Two conduits for an adhesive head pass over a robot's elbow. This part carries their clamps. The origin is on top of the arm, above the elbow axis; x is forward, y left, heights above the pad.

- The arm's pad has four M12 threads, at x = −195 and −66, y = −18 and 10.
- The conduits run turned 10° about the origin, tails to the left, to pass the robot's frame. The rest is in that turned direction.
- All clamps seat on an upright face at y = 74.
- 54 mm conduit: clamps at x = −192 and −502, heights 243 and 240, M6 threads 27 mm above and below.
- 40 mm conduit: x = −47 and −375, heights 113 and 123, threads at ±20 mm.
- Two valve blocks: x = −114 and −307, heights 266 and 264, threads 40 mm to each side.
- Each conduit pulls with up to 150 N.
- 1,000 a year; every kilogram loads the shoulder.

All clamps share one upright face and the pad is level, so one plate with one bend joins them. I use 6 mm 5052-H32. It bends cold round a 10 mm radius without cracking, and the bracket weighs about 2.3 kg; in steel it would be nearly 7 kg.

Cut flat, it gets every hole in the same set-up, so the clamps line up. The foot's four 13.5 mm holes are turned by 10° against the bend. The bracket can then be folded square, yet stands askew on the arm as the conduits need.

The foot and bend are 176 mm wide. With both conduits pulling sideways, the bend sees about 150 × 237 + 150 × 117 = 53,000 N mm, or 50 MPa on 1,056 mm³ if it spreads evenly; the rear clamps load its rear end more. Yield is at least 160 MPa, which leaves room for the constant flexing.

The upright plate runs back to the rear clamps and is cut away below them. Its corners are rounded, because the conduits slide past. Anodising keeps the surface clean.

CAD program (build123d, mm):

```python
"""Hose bracket, drawn along the turned conduits. z = 0 is the height of the elbow axis, 322 mm below the top of the pad."""

import math
from dataclasses import dataclass, replace
from build123d import *

PITCH = {3: 0.5, 4: 0.7, 5: 0.8, 6: 1, 8: 1.25, 10: 1.5, 12: 1.75, 16: 2, 24: 3}
CLEARANCE = {3: 3.4, 4: 4.5, 5: 5.5, 6: 6.6, 8: 9, 10: 11, 12: 13.5, 16: 17.5}
X, Y, Z = Vector(1, 0, 0), Vector(0, 1, 0), Vector(0, 0, 1)
TOP_PAD_Z = 322
HOSE_PLATE_Y, HOSE_PLATE_T, HOSE_PLATE_BEND, HOSE_FOOT, HOSE_SKEW = 74, 6, 10, (-215, -39, -70), 10
HOSE_PLATE = [(-39, 367, 10), (-19, 391, 20), (-19, 466, 20), (-53, 630, 15), (-430, 623, 30), (-537, 592, 15), (-537, 527, 15), (-486, 413, 20), (-215, 400, 8)]
LARGE_HOSE = 54
SMALL_HOSE = 40
LARGE_CLAMPS, SMALL_CLAMPS = [(-192, 565), (-502, 562)], [(-47, 435), (-375, 445)]
VALVE_BLOCKS = [(-114, 588), (-307, 586)]


def on(way, x=0, y=0, z=0):
    """The plane through a point that looks along way."""
    return Plane((x, y, z), x_dir=Y if abs(way.X) > 1e-6 else X, z_dir=way)


def outline(points):
    """A face through corners (u, v), or (u, v, radius) where they are rounded."""
    spots, runs = [Vector(*p[:2]) for p in points], []
    for k, corner in enumerate(spots):
        radius = points[k][2] if len(points[k]) > 2 else 0
        if radius:
            a, b = (spots[k - 1] - corner).normalized(), (spots[(k + 1) % len(spots)] - corner).normalized()
            half = math.acos(a.dot(b)) / 2
            leg = radius / math.tan(half)
            runs.append([corner + a * leg, corner + (a + b).normalized() * (radius / math.sin(half) - radius), corner + b * leg])
        else:
            runs.append([corner])
    edges = []
    for run, following in zip(runs, runs[1:] + runs[:1]):
        if len(run) == 3:
            edges.append(Edge.make_three_point_arc(*run))
        edges.append(Edge.make_line(run[-1], following[0]))
    return Face(Wire(edges))


def oblong(u0, u1, v0, v1, radius=0):
    return [(u0, v0, radius), (u1, v0, radius), (u1, v1, radius), (u0, v1, radius)]


def turned(profile, at=Plane.XY):
    """A profile (radius, height) revolved about the plane's normal."""
    with BuildPart() as solid:
        revolve(Plane.XZ * outline(profile), Axis.Z)
    return at * solid.part.solid()


def brick(x, y, z, edge=0):
    with BuildPart() as solid:
        with Locations((x[0], y[0], z[0])):
            Box(x[1] - x[0], y[1] - y[0], z[1] - z[0], align=Align.MIN)
        if edge:
            fillet(solid.edges(), edge)
    return solid.part.solid()


@dataclass
class Holes:
    """Holes that enter at the points and go in against way: drilled through, tapped, reamed, or spot-faced from above the points."""
    name: str
    way: Vector
    points: list
    d: float
    depth: float
    kind: str = "through"
    pitch: float = 0
    point: float = 140
    run_out: float = 3  # pitches of plain hole under a thread

    @property
    def drill(self):
        return {"tapped": round(self.d - self.pitch + 0.01, 1), "reamed": round(self.d - (0.1 if self.d < 13 else 0.5), 1)}.get(self.kind, self.d)

    @property
    def drill_depth(self):
        """To the drill's tip."""
        return round(self.depth + {"tapped": self.run_out * self.pitch, "reamed": 2}.get(self.kind, 0.5) + self.cone, 1)

    @property
    def cone(self):
        return self.drill / 2 / math.tan(math.radians(self.point / 2))

    def cutters(self):
        r, core, tip = self.d / 2, self.drill / 2, self.drill_depth
        if self.kind == "spot":
            profile = oblong(0, r, 0, self.depth)
        elif self.kind == "through":
            profile = oblong(0, r, -self.depth - 0.4, 0.5)
        elif self.kind == "reamed":
            profile = [(0, -tip), *[(core, self.cone - tip)] * (r - core > 0.1), (r, self.cone - tip), (r, 0.5), (0, 0.5)]
        else:
            profile = [(0, -tip), (core, self.cone - tip), (core, -self.depth), (r, -self.depth), (r, 0.5), (0, 0.5)]
        cutter = turned(profile)
        return [Plane(p, z_dir=self.way) * cutter for p in self.points]


@dataclass
class Screws:
    """Socket cap screws of class 12.9, set with thread locker. The points lie in the joint face, and the heads stand grip above it along way."""
    name: str
    way: Vector
    points: list
    m: int
    length: int
    grip: float

    def moved(self, at):
        return replace(self, way=at.from_local_coords(self.way) - at.origin, points=[at.from_local_coords(p) for p in self.points])

    @property
    def heads(self):
        return [Vector(p) + self.way * self.grip for p in self.points]

    @property
    def tapped(self):
        return Holes(self.name, self.way, self.points, self.m, self.length - self.grip + 2 * PITCH[self.m], "tapped", PITCH[self.m])

    @property
    def clear(self):
        return Holes(self.name, self.way, self.heads, CLEARANCE[self.m], self.grip)

    @property
    def clear_from_joint(self):
        return Holes(self.name, -self.way, self.points, CLEARANCE[self.m], self.grip)

    def spot(self, height):
        return Holes(self.name, self.way, self.heads, math.ceil(1.5 * self.m + 2), height, "spot")


def machine(features):
    """Cuts the features from the part that is being built."""
    passes = []  # cutters that lie apart are taken together
    for cutter in (cutter for feature in features for cutter in feature.cutters()):
        box = cutter.bounding_box(optimal=False)
        free = next((cuts for cuts in passes if all(max(*(box.min - other.max), *(other.min - box.max)) > 0.1 for _, other in cuts)), None)
        if free is None:
            passes.append(free := [])
        free.append((cutter, box))
    for cuts in passes:
        add([cutter for cutter, _ in cuts], mode=Mode.SUBTRACT, clean=False)


HOSE_BRACKET_SCREWS = Screws("hose bracket screws", Z, [(x, y, TOP_PAD_Z) for x in (-195, -66) for y in (-18, 10)], 12, 20, HOSE_PLATE_T)


def clamp_screws(hose):
    return Screws("clamp screws", -Z, [(0, side * hose / 2, 0) for side in (-1, 1)], 6, 20, HOSE_PLATE_T)


def on_hose_plate(x, z):
    return on(Y, x, HOSE_PLATE_Y, z)


CLAMPS = [(hose, on_hose_plate(*p)) for hose, places in ((LARGE_HOSE, LARGE_CLAMPS), (SMALL_HOSE, SMALL_CLAMPS)) for p in places]
VALVE_SCREWS = Screws("valve screws", -Z, [(side * 40, 0, 0) for side in (-1, 1)], 6, 20, HOSE_PLATE_T)
HOSE_PLATE_SCREWS = [*(clamp_screws(hose).moved(at) for hose, at in CLAMPS), *(VALVE_SCREWS.moved(on_hose_plate(*p)) for p in VALVE_BLOCKS)]
HOSE_FOOT_HOLES = HOSE_BRACKET_SCREWS.moved(Plane.XY.rotated((0, 0, HOSE_SKEW))).clear  # the bracket's tail stands out to the left, and so passes the frame


def fold(at, width, thickness, radius):
    """A right-angle bend. The plane's origin is its outer corner, the legs run along its x and y, the bend line along its normal."""
    outer = radius + thickness
    with BuildPart() as bend:
        with BuildSketch(at):
            with Locations((outer, outer)):
                Circle(outer)
                Circle(radius, mode=Mode.SUBTRACT)
            Rectangle(outer, outer, align=Align.MIN, mode=Mode.INTERSECT)
        extrude(amount=width)
    return bend.part


rear, front, toe = HOSE_FOOT
outer = HOSE_PLATE_BEND + HOSE_PLATE_T
with BuildPart() as bracket:
    extrude(on(-Y, y=HOSE_PLATE_Y) * outline([(rear, TOP_PAD_Z + outer), (front, TOP_PAD_Z + outer), *HOSE_PLATE]), HOSE_PLATE_T, dir=-Y)
    add(fold(Plane((front, HOSE_PLATE_Y, TOP_PAD_Z), x_dir=-Y, z_dir=-X), front - rear, HOSE_PLATE_T, HOSE_PLATE_BEND))
    add(brick((rear, front), (toe, HOSE_PLATE_Y - outer), (TOP_PAD_Z, TOP_PAD_Z + HOSE_PLATE_T)))
    machine([HOSE_FOOT_HOLES, *(screws.clear for screws in HOSE_PLATE_SCREWS)])

result = bracket.part
```
